Three mini servos steer an underwater vehicle from inside its dry tail, and this part holds them as one unit on a metal face 42 mm across, with a 16 mm centre bore and M3 threads on a 16 mm radius at 30, 150 and 270 degrees. The servos' outputs point outward at 90, 210 and 330 degrees, 14.5 mm ahead of that face; each case is 35 x 15 mm with its base 5 mm from the axis and its output 7.5 mm from the aft end, has 7 mm end tabs with undersides 24.5 mm out, is held by four 2.2 mm tapping screws 4.5 mm off its centreline, and its lead leaves the front end 9 mm out. Each servo stalls at 0.45 N m on a gear of 8 mm pitch radius, the unit goes in through a 94 mm opening, and 60 are needed a year.

A stalled servo pushes its gear with 0.45/0.008 = 56 N, so the three cases must stay square to the mounting face. Pockets that open in three directions would take several set-ups on a mill; in PA12 powder they come out in one piece without tools.

Each pocket has 0.2 mm of play a side and 2.3 mm side walls. The end walls are 6.8 mm thick, because the servo's tabs rest on them and the tapping screws bite there, in 1.7 mm holes. The pockets run in to the axis and meet, since the cases need no floor: they hang by their tabs.

A 4 mm slot in each front wall is open outward, so the lead drops in sideways with its plug on. The base is a 5 mm disc of 42 mm with a 15.8 mm pilot, 3 mm long, that centres the unit. Its three countersunk screws lie in the valleys between the pockets, where a long driver reaches them from ahead.

The part in CadQuery (millimetres):

```python
"""Servo core. Three pockets for the servos, each with an open slot for its lead, on a base that a pilot centres on the bearing hub."""

from math import cos, radians, sin
import cadquery as cq

CLEAR = {2.5: 2.7, 3: 3.4, 4: 4.5}  # ISO 273 clearance holes
SINK_D = 7
MODULE_ANGLES = (30, 150, 270)  # between the fins
FIN_ANGLES = (90, 210, 330)
SERVO_W = 15
SERVO_FROM = -27.5
SERVO_TO = 7.5
SERVO_DECK = 31.5
SERVO_TAB_Z = 24.5
SERVO_TAB_L = 7
SERVO_LEAD_Z = 9
SERVO_LEAD_W = 4
SERVO_SCREWS = [(x, y) for x in (SERVO_FROM - SERVO_TAB_L / 2, SERVO_TO + SERVO_TAB_L / 2) for y in (-4.5, 4.5)]
HUB_R = 21
HUB_BORE = 16
CORE_T, CORE_PILOT_L, CORE_SCREW_R = 5, 3, 16


def polar(r, angle):
    return r * cos(radians(angle)), r * sin(radians(angle))


def radial(z, angle, r=0):
    """A workplane on a round piece: its z points outward and its x aft."""
    return cq.Workplane(cq.Plane(origin=(*polar(r, angle), z), xDir=(0, 0, 1), normal=(*polar(1, angle), 0)))


def block(plane, x0, x1, width, z0, z1):
    return plane.workplane(offset=z0).moveTo((x0 + x1) / 2, 0).rect(x1 - x0, width).extrude(z1 - z0)


output = -SERVO_TO - SERVO_TAB_L

part = cq.Workplane("XY").workplane(offset=-CORE_T).circle(HUB_R).extrude(CORE_T)
pilot = cq.Workplane("XY").circle(HUB_BORE / 2 - 0.1).extrude(CORE_PILOT_L).faces(">Z").edges().chamfer(0.6)
part = part.union(pilot)
for angle in FIN_ANGLES:
    part = part.union(block(radial(0, angle), output + SERVO_FROM - SERVO_TAB_L, 0, SERVO_W + 5, 0, SERVO_TAB_Z))

for angle in FIN_ANGLES:
    pocket = block(radial(output, angle), SERVO_FROM - 0.2, SERVO_TO + 0.2, SERVO_W + 0.4, 0, SERVO_DECK)
    lead = block(radial(output, angle), SERVO_FROM - 10, SERVO_FROM, SERVO_LEAD_W, SERVO_LEAD_Z - 3, SERVO_DECK)
    screws = radial(output, angle).workplane(offset=SERVO_TAB_Z).pushPoints(SERVO_SCREWS).circle(0.85).extrude(-7)
    part = part.cut(pocket).cut(lead).cut(screws)

underside = cq.Workplane(cq.Plane(origin=(0, 0, -CORE_T), xDir=(-1, 0, 0), normal=(0, 0, -1)))
result = (
    part.copyWorkplane(underside)
    .pushPoints([polar(CORE_SCREW_R, angle) for angle in MODULE_ANGLES])
    .cskHole(CLEAR[3], SINK_D, 90, depth=CORE_T + 1)
)
```
